On top of a washing robot, a swivel lets the supply hose trail in any direction. The arm carries water from the hose to that swivel and keeps the hose out past the robot's brush.

Measure from the swivel's axis. A 3/8 NPT coupling ends at 69 mm, its mouth facing outward. The hose plugs onto a quick-connect plug with a 3/8 NPT socket, 50 mm long, whose tip must lie between 350 and 400 mm. Both sockets take 10.3 mm of thread when tight.

Water comes at 24 L/min, up to 310 bar and 121 °C. When the hose snags, it pulls with 150 N at the arm's outer end, 45° downward, and the arm must not stay bent. Hire customers will also knock it about. One per robot, 200 robots a year.

A straight length of standard pipe does this job: 304 stainless, 17.2 mm outside with a 3.2 mm wall. Its 10.8 mm bore keeps 24 L/min at about 4.4 m/s.

At 272 mm long, with 10.3 mm in each socket, it puts the plug's tip at 370 mm. A longer arm would only add bending.

The weak spot is the thread at the coupling's mouth, where the root is about 15 mm. The snag's 106 N across the arm, 262 mm out, makes 28 N m there, or about 115 MPa. Pressure adds a hoop stress of about 97 MPa at the bore. Annealed 304 yields at about 205 MPa cold, but at only about 165 MPa at 121 °C. With the pressure's 33 MPa along the pipe, these stresses combine to about 140 MPa at the bore, so the arm springs back. The thick wall is needed: the thread takes about a third of it.

The pipe is sawn, passed through the lathe's spindle, and each end is faced, turned to its taper and threaded for 15 mm. The outside is painted, the threads masked.

CAD program (build123d, mm):

```python
"""Hose arm. 3/8 schedule 80 pipe. Both ends are trued and threaded 3/8 NPT: the crests rise to the nominal size, and the roots go on rising.
z runs outward along the pipe from its inner end, which lies 58.7 mm from the swivel's axis."""

from build123d import *

EDGE = 0.5
PIPE = 17.145
TAPER = 1 / 16
PIPE_TIP = 16.67
PIPE_THREAD_L = 15
ARM_L = 272
ARM_D = 17.2
ARM_WALL = 3.2


def polygon(points):
    """A closed sketch through the points, whichever way round they run."""
    area = sum(a[0] * b[1] - a[1] * b[0] for a, b in zip(points, [*points[1:], points[0]]))
    with BuildSketch(mode=Mode.PRIVATE) as shape:
        Polygon(*(points if area > 0 else points[::-1]), align=None)
    return shape.sketch


def half_section(corners, edge=EDGE):
    """The section of a round piece in XZ, anticlockwise through (diameter, z). Outside square corners are chamfered by edge, or by a third value."""
    points, spots = [], [Vector(c[0] / 2, c[1]) for c in corners]
    for k, here in enumerate(spots):
        before, after = (here - spots[k - 1]).normalized(), (spots[(k + 1) % len(spots)] - here).normalized()
        size = corners[k][2] if len(corners[k]) > 2 else edge
        points += [here - before * size, here + after * size] if size and here.X > 0 and before.cross(after).Z > 0.999 else [here]
    return Plane.XZ * polygon([(p.X, p.Y) for p in points])


end = [(ARM_D - 2 * ARM_WALL, 0, 0), (PIPE_TIP, 0, 1), (PIPE, (PIPE - PIPE_TIP) / TAPER, 0), (PIPE, PIPE_THREAD_L, 0), (ARM_D, PIPE_THREAD_L, 0)]
with BuildPart() as pipe:
    revolve(half_section([*end, *[(d, ARM_L - z, edge) for d, z, edge in end[::-1]]]), Axis.Z)

result = pipe.part
```
